- One half of a magnetic coupling that turns a pointer through a closed aluminium wall. Datum: the magnets' front faces, 1 mm from the wall.
- Two magnets, 15 mm across and 5 mm thick, opposite each other at 18 mm radius, one north and one south forward.
- Shaft: 5.96 mm, with a 2 x 14 mm cross pin 10 mm behind the datum.
- A 14 mm boss on the wall reaches 0.5 mm past the datum at the centre.
- Fixed bosses stand outside 28.5 mm radius.
- Behind, a fixed face lies at 14 mm and limits end play to 0.5 mm.
- Must carry 20 N mm with little lag; works in 90 °C oil or in damp air.
- 6,000 a year, two per gauge.

The holder is steel because it closes the field behind the north and south magnets, which strengthens the pull across the wall. Free-cutting bar suits turning, and nickel plating keeps off rust.

The disc is 54 mm across: it covers the magnets' outer edge at 25.5 mm radius and clears the fixed bosses by 1.5 mm. Its front face lies 3.5 mm behind the magnets' faces. Steel level with those faces would short the field before it reached the wall, and the step also clears the central boss.

Pockets of 15.1 mm, 1.5 mm deep, locate the magnets for bonding and leave 2 mm of steel behind them. The hub is 14 mm across, so the cross pin ends flush. It finishes 13.5 mm behind the datum, which gives the 0.5 mm end play. The pin hole lies in line with the magnets, so both halves of the coupling are indexed alike.

The part in build123d (millimetres):

```python
"""Magnet holder. Steel, to close the field behind a north and a south magnet. Their faces, on z = 0, stand clear of it, or it would short them."""

from math import cos, radians, sin
from build123d import *

BORE = 6
CROSS_PIN_D = 2
HOLDER_D, HOLDER_T, HUB_D, HOLDER_L, HOLDER_PIN_AT = 54, 7, 14, 13.5, 10
MAGNET_T = 5
MAGNET_R = 18
MAGNET_POCKET = 15.1
MAGNET_PROUD = 3.5
UP = (Align.CENTER, Align.CENTER, Align.MIN)


def polar(r, angle):
    return r * cos(radians(angle)), r * sin(radians(angle))


def circle_of(r, count, start=0):
    return [polar(r, start + 360 * k / count) for k in range(count)]


MAGNETS = circle_of(MAGNET_R, 2, 90)

with BuildPart() as part:
    Cylinder(HOLDER_D / 2, HOLDER_T, align=UP)
    Cylinder(HUB_D / 2, HOLDER_L, align=UP)
    split(bisect_by=Plane.XY.offset(MAGNET_PROUD))
    Hole(BORE / 2)
    with Locations(MAGNETS):
        Hole(MAGNET_POCKET / 2, MAGNET_T)
    with Locations(Location((0, 0, HOLDER_PIN_AT), (90, 0, 0))):
        Hole(CROSS_PIN_D / 2)

result = part.part
```
